This is the front half of the housing for a pipette's eight channels. Zero is the underside of the neck's plinth; distances run down.

- Neck: a 9 × 18 mm waist between the plinth and a flange at 1.6 mm. The plinth is 20.8 mm wide and 3.4 high, and is let into the shells' top.
- Rear shell: 86 mm wide at the top, 77.4 at 64.1 mm; the pair is 22.4 thick. It has four 3 mm posts, tapped M1.6, 5 mm proud, at 1.3 mm, ±15.7 and ±39.5 across; also a 2.08 mm peg and a 2 mm hexagonal hole at 54.3 mm, 37.9 either side.
- Shelf: 2 mm thick, 18.8 deep, top at 44.3 mm, pushed up.
- Eight sprung cylinders, 9 mm pitch: flanges rest at 62.5 mm; below, 6.6 mm across, then 5.8.
- Stripper bar: 74.4 × 19.4 mm inside, slides 7.5 mm from 64.1.
- Ejector arm: fork 6 mm wide, 3 long, at 11.3 mm, with a 9 mm hook behind the wall; slides 7.5 mm down.

An end cylinder may take 50 N upward. Autoclave, 121 °C. 10,000 yearly.

The shell locates the shelf, the cylinders and the stripper, so one moulding in glass-filled PP carries their seats. The material is light and stands 121 °C. Walls are 1.5 to 1.6 mm, and the shell parts on the joint face.

The top wall fits between the neck's plinth and flange. Ribs 1.4 mm thick hold the shelf above and below. If half of the 50 N falls on 10 mm of one rib, with a 0.9 mm lever, the stress is 25 × 0.9 / (10 × 1.4² / 6) = 6.9 MPa.

Each cylinder runs in half-holes in two walls, 6.8 and 6.0 mm across and about 11 mm apart. Both leave 0.1 mm a side, which keeps the cones upright as they retreat. The stepped skirt between those walls guides the stripper bar with 0.35 mm a side.

The arm's slot is 6.3 mm wide, with a 9.3 mm keyhole at its top. The hook enters there and slides down behind the wall; at rest it sits 3.3 mm below the keyhole.

Post holes are 3.2 mm, loose enough to slip on. A peg and a hexagonal hole align the lower end.

The part in build123d (millimetres):

```python
"""Front shell.

x runs down, and the underside of the neck's plinth is at x = 135.7. y runs across from the middle, and z forward from the joint face.
"""

from build123d import *

CHANNELS, PITCH = 8, 9  # pitch 9 of a 96-well plate
ROW = [(k - (CHANNELS - 1) / 2) * PITCH for k in range(CHANNELS)]
DRAFT = 0.7
PLAY, TIGHT, TIGHT_METAL = 0.2, 0.08, 0.02  # on the diameter: moulded running fits, press fits in plastics and in metal
STRIP_TRAVEL = 7.5
NECK_SEAT = 135.7
PLINTH_W = 20.8
WAIST_W = 9
SMALL_HOLE = 1.8
SHELL_TOP, SHELL_END, SHELL_T, SHELL_R, WALL, CROWN = 132.2, 199.8, 22.4, 9, 1.6, (800, 35)
SHELL_SIDE = [(SHELL_TOP - 1, 42.9), (168, 42.1), (SHELL_END, 38.7)]  # station, half width
SHELL_SCREW_AT, SHELL_SCREWS = 137, [(-39.5, 6.3), (-15.7, 8.6), (15.7, 8.6), (39.5, 6.3)]  # across, height of the head's seat
SKIRT_END, PEG_AT, PEG_Y, PEG_D, SPACER_D, SPACER_L = 211.2, 190, 37.9, 2, 3, 10
POST_HOLES = SPACER_D - TIGHT_METAL, SPACER_D + PLAY  # the knurled posts are set hot in the rear shell and slip into the front one
BAR_W = 77.4
BAR_WALL = 1.5
FORK_AT, FORK_L, FORK_W, HOOK_W, HOOK_Z = 147, 3, 6, 9, SHELL_T / 2 - WALL - PLAY
KEYHOLE = 6.5  # without the bar, the arm goes in this far up, above the free end of its spring
FLOOR = SHELL_END - WALL
SHELF_TOP = 180
SHELF_T = 2
RIB_T = 1.4
CUT, COMMON = Mode.SUBTRACT, Mode.INTERSECT
LOW = (Align.CENTER, Align.CENTER, Align.MIN)


def spin_x(outline, mode=Mode.ADD, y=0, z=0):
    """Revolves a closed outline of (station, diameter) corners about an axis along x."""
    return revolve(Face(Wire.make_polygon([(s, y - d * 0.3, z + d * 0.4) for s, d in outline])), Axis((0, y, z), (1, 0, 0)), mode=mode)


def solid(*corners):
    """Closes a run of corners on the axis."""
    return [(corners[0][0], 0), *corners, (corners[-1][0], 0)]


def level(z):
    return Plane.XY.offset(z)


def slab(plane, u, v, depth, taper=DRAFT, r=0, mode=Mode.ADD):
    """Extrudes the rectangle of ranges u and v from a plane, with draft."""
    face = Pos(sum(u) / 2, sum(v) / 2) * Face.make_rect(abs(u[1] - u[0]), abs(v[1] - v[0]))
    face = plane * (face.fillet_2d(r, face.vertices()) if r else face)
    return extrude(face if depth > 0 else -face, abs(depth), taper=taper, mode=mode)


def both(size):
    return -size / 2, size / 2


def shell_form(inset):
    """The outside of a half shell, or its room when inset by the wall."""
    side = [(x, w - inset) for x, w in SHELL_SIDE[:-1]] + [(SHELL_END - inset, SHELL_SIDE[-1][1] - inset * 0.85)]
    other = [(x, -y) for x, y in side]
    outline = Face(Wire([Edge.make_three_point_arc(*other), Edge.make_line(other[2], side[2]), Edge.make_three_point_arc(*side[::-1]), Edge.make_line(side[0], other[0])]))
    with BuildPart() as form:
        extrude(outline, SHELL_T / 2 - inset, taper=DRAFT)
        fillet(form.edges().group_by(Axis.Z)[-1].filter_by(GeomType.LINE, reverse=True), SHELL_R - inset)
        with BuildSketch(Plane.XZ), Locations((SHELL_TOP + CROWN[1], 0)):
            Circle(CROWN[1] - inset)
            Rectangle(60, 2 * (CROWN[1] - inset), align=(Align.MIN, Align.CENTER))
        pivot = Axis((SHELL_TOP + CROWN[0], 0, 0), (0, 0, 1))
        revolve(form.pending_faces.pop().rotate(pivot, -5), pivot, 10, mode=COMMON)
    return form.part


def skirt_form(inset):
    """The stepped end of a half shell, which guides the stripper bar."""
    less = BAR_WALL + 0.35 + inset
    with BuildPart() as form:
        slab(Plane.XY, (SHELL_END - (0 if inset else 1), SKIRT_END - inset), both(BAR_W - 2 * less), SHELL_T / 2 - less)
        fillet(form.edges().group_by(Axis.Z)[-1].filter_by(Axis.X), SHELL_R - less)
    return form.part


def shell_room(post_hole):
    inner, inside, skirt = SHELL_T / 2 - WALL, shell_form(WALL), skirt_form(BAR_WALL)
    with BuildPart() as room:
        add(inside)
        slab(Plane.XY, (SHELL_TOP - 2, NECK_SEAT + WALL), both(PLINTH_W + 7), inner + 1, -DRAFT, mode=CUT)
        for y, seat in SHELL_SCREWS:
            slab(Plane.XY, (SHELL_TOP - 2, SHELL_SCREW_AT + 2.5), (y - 2.5 - 3 * (y < ROW[0]), y + 2.5 + 3 * (y > ROW[-1])), inner + 1, -DRAFT, 2, CUT)
        for side in (1, -1):
            slab(Plane.XY, (PEG_AT - 2, PEG_AT + 2), (side * (PEG_Y - 1.85), side * (PEG_Y + 5)), inner, -DRAFT, 1.5, CUT)
            for x in (SHELF_TOP - RIB_T, SHELF_TOP + SHELF_T + PLAY):  # the shelf bears on the upper ribs; their slopes draw it in against the cone springs
                for depth, slope in ((3, 0), (-0.8, 28)):
                    slab(level(inner - 1.6), (x, x + RIB_T), (side * 5, side * 30), depth, slope, mode=CUT)
        add(skirt)
        slab(Plane.XY, (NECK_SEAT - 1, NECK_SEAT + 3), both(WAIST_W + 0.3), inner - 0.4)
        for y in ROW:
            spin_x(solid((FLOOR - 1, 6.8), (SHELL_END + 1, 6.8), (SKIRT_END - 3, 6), (SKIRT_END + 1, 6)), y=y)
        with Locations(*[(SHELL_SCREW_AT, y) for y, seat in SHELL_SCREWS]):
            Cylinder(post_hole / 2, SPACER_L / 2 + 0.1, align=LOW)
        with BuildSketch(), Locations((PEG_AT, -PEG_Y)):  # its flats crush on the other shell's peg
            RegularPolygon(PEG_D / 2, 6, major_radius=False)
        extrude(amount=3)
    return room.part


def half_shell(post_hole):
    outside, room = [shell_form(0), skirt_form(0)], shell_room(post_hole)
    with BuildPart() as shell:
        add(outside)
        add(room, mode=CUT)
        slab(Plane.XY, (SHELL_TOP - 2, NECK_SEAT), both(PLINTH_W + 0.1), SHELL_T, -DRAFT, mode=CUT)
        for y, seat in SHELL_SCREWS:
            with Locations((SHELL_SCREW_AT, y)):
                Cylinder(SMALL_HOLE / 2, seat, align=LOW, mode=CUT)
            with Locations((SHELL_SCREW_AT, y, seat)):
                Cone(1.65, 1.72, 5, align=LOW, mode=CUT)
        with Locations((PEG_AT, PEG_Y, -2.8)):  # pressed into the other shell
            Cylinder((PEG_D + TIGHT) / 2, 3, align=LOW)
        chamfer(shell.edges().sort_by(Axis.Z)[0], 0.3)
    return shell.part


plain, keyhole = half_shell(POST_HOLES[1]), FORK_AT - KEYHOLE
with BuildPart() as shell:
    add(plain)
    for last, width in ((FORK_AT + STRIP_TRAVEL, FORK_W), (keyhole, HOOK_W)):  # slot and keyhole for the arm's fork; the slot's end stops it
        slab(level(HOOK_Z), (keyhole - PLAY, last + FORK_L + PLAY), both(width + 0.3), 4, 0, mode=CUT)

result = shell.part
```
